This is the fixed part of a drone's outrunner motor: it holds stator and bearings, and sits on the arm's mount. Datum: motor axis, z up from the mount's top, mm.

- Mount: 54 wide, along x; 34 mm pilot hole; four M4 on a 50 mm circle at 45°; a 19 × 8 slot for three motor leads at x = 23.5.
- Stator: bore 66, from z = 6.5 to 36.5. Its coils reach 4 further at both ends, between radii 36 and 44.
- Magnet ring, turning: outside 100, lower edge at z = 6.
- Two bearings, 12 × 28 × 8, with lower faces at z = −2 and 26; a wave spring 2 high under the upper one.
- The bell's web turns above z = 43.
- Loads: 269 N lift, 16 N·m peak torque.
- The windings need cooling air; rain that gets in must get out.
- 1,200 a year.

Both bearings and the stator must share one axis, or the thin air gap closes on one side. That makes it a turned piece, in 6061-T6, which also leads heat away from the stator.

A 34 mm column in the middle holds the bearings. The lower seat is a press fit; the upper lets its bearing slide on the spring. Round it stands a tower that fits the 66 mm bore. Glued over about 26 mm, it sees less than 0.1 MPa at 16 N·m. The stator rests on a ledge at z = 6.5.

Between column and tower a well opens upward, so that a key reaches the four screws. Outside the ledge, a 12 mm wide trough with its floor at z = 1.5 clears the coils by 1 mm. The foot's rim, at z = 5, stays 1 mm below the turning ring.

Six 8 mm wide slots beside the mount let air into well and trough, and drain them. A milled slot passes the leads.

The part in build123d (millimetres):

```python
"""Motor base."""

import math
from functools import cache
from build123d import *

BOTH = (-1, 1)
CLEAR = {3: 3.4, 4: 4.5, 5: 5.5, 6: 6.6}  # ISO 273 clearance holes
EDGE = 0.5  # lead-in chamfers


def sin(degrees):
    return math.sin(math.radians(degrees))


def cos(degrees):
    return math.cos(math.radians(degrees))


def ring_of(r, count, start=0):
    return [(r * cos(start + 360 * k / count), r * sin(start + 360 * k / count)) for k in range(count)]


CAN_D = 100
MOTOR_SCREWS, PHASE_AT = ring_of(25, 4, 45), (23.5, 0)
PHASE_SLOT = (19, 8)
PILOT_D, PILOT_H = 34, 2
FOOT_T, WELL_D, WELL_Z, LEDGE_D = 5, 60, 4, 70
AIR_ANGLES, AIR_R, AIR_W, AIR_H = [j * angle for j in BOTH for angle in (67, 90, 113)], (30, 42), 8, 9  # slots beside the mount let air in and water out
STATOR_BORE = 66
STATOR_Z = (6.5, 36.5)
TROUGH_W, TROUGH_Z = 12, 1.5  # the coils' lower ends lie in a trough round the stator's ledge: width, floor
BEARING, BEARING_Z = (12, 28, 8), (-PILOT_H, 26)  # 6001
BEARING_LAND_D = 24
PRELOAD = (23.2, 27.8, 2)  # the upper bearing slides in its seat, on a wave spring: bore, diameter, fitted height
TOWER_Z = BEARING_Z[1] + BEARING[2]


def outline(points, plane=Plane.XY):
    """A face within corners (x, y) or (x, y, radius)."""
    clockwise = sum(p[0] * q[1] - p[1] * q[0] for p, q in zip(points, [*points[1:], points[0]])) < 0
    with BuildSketch(plane) as face:
        with BuildLine():
            Polyline([p[:2] for p in points[::-1 if clockwise else 1]], close=True)
        make_face()
        for x, y, r in (p for p in points if len(p) > 2 and p[2]):
            fillet(face.vertices().sort_by_distance((x, y, 0))[0], r)
    return face.sketch


def phase_slot(z, more=0):
    with BuildSketch(Plane((*PHASE_AT, z))) as slot:
        SlotOverall(*(size + 2 * more for size in PHASE_SLOT), rotation=90)
    return slot.sketch


PILOT_R, TOWER_R, SEAT_R, SLIDE_R = PILOT_D / 2 - 0.02, STATOR_BORE / 2 - 0.03, BEARING[1] / 2 - 0.01, BEARING[1] / 2 + 0.01
SPRING_Z = BEARING_Z[1] - PRELOAD[2]
BASE_FOOT = [(PILOT_R - EDGE, -PILOT_H), (PILOT_R, EDGE - PILOT_H), (PILOT_R, 0), (CAN_D / 2 - 1, 0), (CAN_D / 2, 1), (CAN_D / 2, FOOT_T)]
BASE_TOWER = [(TOWER_R - 1, TOWER_Z), (TOWER_R, TOWER_Z - 1), (TOWER_R, STATOR_Z[0]), (LEDGE_D / 2, STATOR_Z[0]), (LEDGE_D / 2, FOOT_T)]
UPPER_SEAT = [(SLIDE_R + EDGE, TOWER_Z), (SLIDE_R, TOWER_Z - EDGE), (SLIDE_R, SPRING_Z), (BEARING_LAND_D / 2, SPRING_Z)]
LOWER_SEAT = [(SEAT_R + EDGE, -PILOT_H), (SEAT_R, EDGE - PILOT_H), (SEAT_R, BEARING[2] - PILOT_H), (BEARING_LAND_D / 2, BEARING[2] - PILOT_H)]


@cache
def make_motor_base():
    with BuildPart() as base:
        revolve(outline([*BASE_FOOT, *BASE_TOWER[::-1], *UPPER_SEAT, *LOWER_SEAT[::-1]], Plane.XZ))
        with BuildSketch(Plane.XY.offset(WELL_Z)):
            Circle(WELL_D / 2)
            Circle(PILOT_D / 2, mode=Mode.SUBTRACT)
        extrude(amount=TOWER_Z, mode=Mode.SUBTRACT)
        with BuildSketch(Plane.XY.offset(TROUGH_Z)):
            Circle(LEDGE_D / 2 + TROUGH_W)
            Circle(LEDGE_D / 2, mode=Mode.SUBTRACT)
        extrude(amount=FOOT_T, mode=Mode.SUBTRACT)
        with BuildSketch():
            with Locations([Rot(0, 0, angle) * Pos(sum(AIR_R) / 2, 0) for angle in AIR_ANGLES]):
                SlotCenterToCenter(AIR_R[1] - AIR_R[0], AIR_W)
        extrude(amount=AIR_H, mode=Mode.SUBTRACT)
        extrude(phase_slot(0), WELL_Z, mode=Mode.SUBTRACT)
        with Locations(MOTOR_SCREWS):
            Hole(CLEAR[4] / 2)
    return base.part


result = make_motor_base()
```
